A tail-sitter drone's centre body needs its lowest length, between the main shell and a removable tail cap. Heights are from the shell's lower edge, widths from the body's centreline.

- Shell: an ellipse 212 x 184 mm with a 1.8 mm wall, permanently joined.
- Tail cap: 154 mm below, an ellipse about 180 x 90 mm. Its collar rises 13 mm inside this part and takes six screws, 8 mm above the seam.
- The wing's trailing part must continue below the shell's edge on both sides, up to the elevons, which begin 173 mm out. The wing is about 46 mm thick at the shell's edge and closes to a trailing edge 155 mm below it at the elevon.
- Cooling air passes down through the body to the cap.
- If the legs bottom out, the aircraft lands on the cap: 52 kg at 3 g, or 1.5 kN.
- Ten a year; outdoors.

The landing load is modest for a closed shell. Around the small end the 1.8 mm wall has about 780 mm² of section, so 1.5 kN makes 2 MPa. Sintered PA12 carries that and lets body and wing stubs be one piece without a mould.

The upper edge has a lip 10 mm high that fits inside the shell with 0.2 mm for glue, so the seam is flush and centres itself. The lower end is a plain socket for the cap's collar, with six seats for screw heads. A ring rib, 3 mm thick and about 12 mm deep, keeps the oval wall in shape between the two ends. Its middle is open for the cooling air.

The wing stubs end 170 mm out, 3 mm short of the elevons. They are hollow from 8 mm below the shell's edge to about 20 mm from the trailing edge, where the wing is 8.5 mm thick, with 1.6 mm skins and 2.4 mm end ribs. A hollow that stopped 95 mm below the shell's edge would leave a solid wedge up to 22 mm thick: some 60 g a side, and likely to warp as it cools. A 20 mm hole joins each stub to the body and lets loose powder out. Its lower edge is some 95 mm above the hollow's floor, so rain that comes in with the cooling air would stay there. A 5 mm drain through one skin of each stub, at the hollow's lowest corner beside the body, lets it out.

CAD program (build123d, mm):

```python
"""Body tail. z runs up, with the shell's lower edge at z = 273; x runs out along the wing from the body's centreline."""

import math
from build123d import *

X = Vector(1, 0, 0)
Y = Vector(0, 1, 0)
Z = Vector(0, 0, 1)
CLEAR = {3: 3.4, 4: 4.5, 5: 5.5, 6: 6.6}  # ISO 273 clearance holes
SPOT_D = 6.4


def sin(degrees):
    return math.sin(math.radians(degrees))


def cos(degrees):
    return math.cos(math.radians(degrees))


LEADING_Z = 593
TRAILING_Z = 97
TRAILING_SWEEP = 0.124
TIP_X, ROOT_HALF, TIP_HALF, EDGE_HALF = 1562, 35, 28, 1
SKIN, RIB, WALL, LAP_GAP = 1.6, 2.4, 1.8, 0.2
STUB_X = 170
BODY = [(105, 0, 88, 40), (126, 0, 91, 48), (190, 0, 98, 72), (273, 0, 106, 92), (420, 0, 118, 107), (520, 0, 124, 113), (596, 0, 127, 116),
        (652, 0, 122, 113), (717, 0, 109, 105), (782, 0, 86, 86), (825, 0, 63, 64), (858, 0, 35, 36), (873, 0, 15, 15), (878, 0, 4, 4)]
CAP_SEAM = 119
BODY_SEAM = 273  # the body is bonded from two lengths
CAP_SCREWS = (27, 90, 153, 207, 270, 333)
TAIL_RIB_Z = 174
TAIL_RIB_T = 3


def pin(at, along, d, start, end):
    """A round bar along a line, from start to end."""
    along = Vector(along).normalized()
    return Solid.make_cylinder(d / 2, end - start, Plane(Vector(at) + along * start, z_dir=along))


def block(x0, x1, y0, y1, z0, z1):
    return Solid.make_box(x1 - x0, y1 - y0, z1 - z0, Plane((x0, y0, z0)))


def smooth(rows, count):
    """Rows at even steps on curves that pass through the given ones and never overshoot them."""
    steps = [math.hypot(b[0] - a[0], max(abs(v - u) for u, v in zip(a[1:], b[1:]))) for a, b in zip(rows, rows[1:])]
    rates = [[(v - u) / h for u, v in zip(a, b)] for a, b, h in zip(rows, rows[1:], steps)]
    slopes = [rates[0], *([2 * p * q / (p + q) if p * q > 0 else 0 for p, q in zip(a, b)] for a, b in zip(rates, rates[1:])), rates[-1]]
    out = []
    for i in range(count):
        s, k = i * sum(steps) / (count - 1), 0
        while k < len(steps) - 1 and s > steps[k]:
            s, k = s - steps[k], k + 1
        t, h = s / steps[k], steps[k]
        out.append([(1 + 2 * t) * (1 - t) ** 2 * a + t * (1 - t) ** 2 * h * p + t * t * (3 - 2 * t) * b + t * t * (t - 1) * h * q for a, b, p, q in zip(rows[k], rows[k + 1], slopes[k], slopes[k + 1])])
    return out


def row_at(rows, z):
    fine = smooth(rows, 400)
    a, b = next(((a, b) for a, b in zip(fine, fine[1:]) if b[0] >= z), fine[-2:])
    return [u + (v - u) * (z - a[0]) / (b[0] - a[0]) for u, v in zip(a, b)]


def oval(z, centre, a, b):
    return Wire(Edge.make_spline([Vector(centre + a * cos(t), b * sin(t), z) for t in range(50, 410, 15)], periodic=True, parameters=list(range(25))))


def oval_body(rows, wall=0.0, z0=None, z1=None, deeper=0.0):
    """A loft through rows of ellipses from z0 to z1, one wall further in (and "deeper" more at z0)."""
    fine, inner = smooth(rows, 200), []
    z0, z1 = rows[0][0] if z0 is None else z0, rows[-1][0] if z1 is None else z1
    for k, (z, centre, a, b) in enumerate(fine):
        low, high = fine[max(k - 1, 0)], fine[min(k + 1, len(fine) - 1)]
        depth = wall + deeper * (z1 - z) / (z1 - z0)
        lean = [math.hypot(1, (abs(high[i] - low[i]) + abs(high[1] - low[1]) * (i == 2)) / (high[0] - low[0])) for i in (2, 3)]
        inner.append((z, centre, a - depth * lean[0], b - depth * lean[1]))
    kept = [row_at(inner, z0), *(r for r in inner if z0 + 1 < r[0] < z1 - 0.5), row_at(inner, z1)]
    kept = [r for r in kept if min(r[2:]) > 2.5]
    return Solid.make_loft([oval(*r) for r in smooth(kept, min(max(len(kept) // 6, 4), 20))])


def oval_prism(row, wall, z0, z1):
    return Solid.extrude(Face(oval(z0, row[1], row[2] - wall, row[3] - wall)), (0, 0, z1 - z0))


def on_oval(rows, z, angle, level=False):
    """A point of the surface and the way out of it."""
    def point(z):
        _, centre, a, b = row_at(rows, z)
        return Vector(centre + a * cos(angle), b * sin(angle), z)
    _, _, a, b = row_at(rows, z)
    rise = Z if level else point(z + 1) - point(z - 1)
    return point(z), Vector(-a * sin(angle), b * cos(angle), 0).cross(rise).normalized()


def sunk(seat, depth):
    return seat[0] - seat[1] * depth, seat[1]


def spot_faces(seats, through=4):
    """A seat for each screw's head, and its clearance hole."""
    for at, way in seats:
        add(pin(at, way, SPOT_D, 0, 6) + pin(at, way, CLEAR[3], -through, 1), mode=Mode.SUBTRACT)


def chord(x):
    return LEADING_Z - TRAILING_Z - TRAILING_SWEEP * x


def naca(u):
    """Half thickness of a four-digit section at u squared of its chord, 1 at the thickest."""
    return 10 * (0.2969 * u - 0.126 * u**2 - 0.3516 * u**4 + 0.2843 * u**6 - 0.1036 * u**8)


def airfoil(x, wall=0.0, back=0.0, thick=1.0):
    length, half = chord(x) - back, (ROOT_HALF + (TIP_HALF - ROOT_HALF) * x / TIP_X) * thick

    def outside(u):
        return Vector(x, half * naca(u) + EDGE_HALF * u * u, LEADING_Z - back - length * u * u)

    end = 0.98 if wall > 0 else 1  # the hollow stops about 20 mm from the trailing edge
    side = [outside(u) + X.cross(outside(u + 1e-6) - outside(u)).normalized() * -wall for u in (end * k / 14 for k in range(1, 15))]
    points = [*[Vector(x, -p.Y, p.Z) for p in reversed(side)], Vector(x, 0, LEADING_Z - back - wall), *side]
    return Wire([Edge.make_spline(points, parameters=list(range(len(points)))), Edge.make_line(points[-1], points[0])])


def wing(x0, x1, wall=0.0):
    return Solid.make_loft([airfoil(x0, wall), airfoil(x1, wall)], ruled=True)


def cap_seats():
    return [sunk(on_oval(BODY, CAP_SEAM + 8, angle, level=True), 1.2) for angle in CAP_SCREWS]


seam, low = row_at(BODY, BODY_SEAM), row_at(BODY, CAP_SEAM)
with BuildPart() as stub:
    add(wing(70, STUB_X) & block(60, 200, -50, 50, 0, BODY_SEAM))
    add(wing(60, STUB_X - RIB, SKIN) & block(50, 200, -50, 50, 0, BODY_SEAM - 8), mode=Mode.SUBTRACT)
    add(oval_prism(low, -0.4, 90, CAP_SEAM), mode=Mode.SUBTRACT)
    add(oval_body(BODY, WALL / 2, CAP_SEAM - 4, BODY_SEAM + 4), mode=Mode.SUBTRACT)
    add(pin((95, 0, 129), Y, 5, 0, 10), mode=Mode.SUBTRACT)  # drains the hollow at its lowest corner
with BuildPart() as tail:
    add(oval_body(BODY, 0, CAP_SEAM, BODY_SEAM))
    add(oval_prism(seam, WALL + LAP_GAP, BODY_SEAM, BODY_SEAM + 10))
    add([oval_body(BODY, WALL, CAP_SEAM + 14, TAIL_RIB_Z), oval_body(BODY, WALL, TAIL_RIB_Z + TAIL_RIB_T, BODY_SEAM - 4)], mode=Mode.SUBTRACT)
    add(oval_prism(row_at(BODY, TAIL_RIB_Z), 14, TAIL_RIB_Z - 1, TAIL_RIB_Z + TAIL_RIB_T + 1), mode=Mode.SUBTRACT)  # leaves a ring rib
    add(oval_prism(seam, 2 * WALL + 1, BODY_SEAM - 5, BODY_SEAM + 11), mode=Mode.SUBTRACT)
    add(oval_prism(low, WALL, CAP_SEAM - 1, CAP_SEAM + 15), mode=Mode.SUBTRACT)
    spot_faces(cap_seats(), 6)
    add([stub.part, stub.part.mirror(Plane.YZ)])
    add(pin((0, 0, BODY_SEAM - 40), X, 20, -110, 110), mode=Mode.SUBTRACT)  # lets loose powder out of the stubs

result = tail.part
```
